Each rotor of a folding drone has two blades that swing on posts. Once the blades are on, something has to keep them there, and a user must be able to take it off to change a blade. That is this part; we need 400,000 a year.

Work from the centre of the rotor, with z up from the tops of the posts.

- Hub: 21 × 7 mm seen from above, with round ends. The cap should continue its outline.
- Posts: at x ±7, 3 mm across, each with a tip 1.6 mm across that rises 0.8 mm.
- Centre boss: 3.4 mm across, top at z 0, bored 1.2 mm to a depth of 4.6 mm.
- Blade eyes: 6.8 mm across, tops at z −0.1, free to turn.

The blades lift against this part with up to 0.75 N in all, at up to 7,200 rpm. They also pull the posts outward.

One fastener in the middle is enough if the ends can't swing round. The cap therefore has two blind holes, 1.7 mm across at the mouth, that drop over the tips of the posts. They take any torque, so none reaches the screw and loosens it. They also tie the tips together against the blades' outward pull.

The holes are 0.9 mm deep, just more than the tips, so the cap seats on the posts and the centre boss. The blades keep their 0.1 mm of play. At 2 mm thick, 1.1 mm remains over the holes.

A 1.6 mm hole in the centre passes a 1.4 mm thread-forming screw into the hub's boss.

The outline is the hub's 21 × 7 mm, with one degree of draft and a 0.5 mm radius round the top. The blades' lift on it is under 1 N, which plain ABS carries easily; it is injection moulded and parted at the flat underside.

The part in CadQuery (millimetres):

```python
"""Hub cap."""

import cadquery as cq

DRAFT = 1.0
SMALL_CLEAR = 1.6
HUB_L = 21
HUB_W = 7
CAP_T = 2
PIN_R = 7
PIN_TIP_D = 1.6
PIN_TIP_L = 0.9

PINS = [(-PIN_R, 0), (PIN_R, 0)]

pin_holes = (
    cq.Workplane("XY")
    .pushPoints(PINS)
    .circle((PIN_TIP_D + 0.1) / 2)
    .extrude(PIN_TIP_L, taper=5)
)

cap = (
    cq.Workplane("XY")
    .slot2D(HUB_L, HUB_W)
    .extrude(CAP_T, taper=DRAFT)
    .faces(">Z")
    .edges()
    .fillet(0.5)
    .cut(pin_holes)
    .faces(">Z")
    .workplane(origin=(0, 0, 0))
    .hole(SMALL_CLEAR)
)

result = cap
```
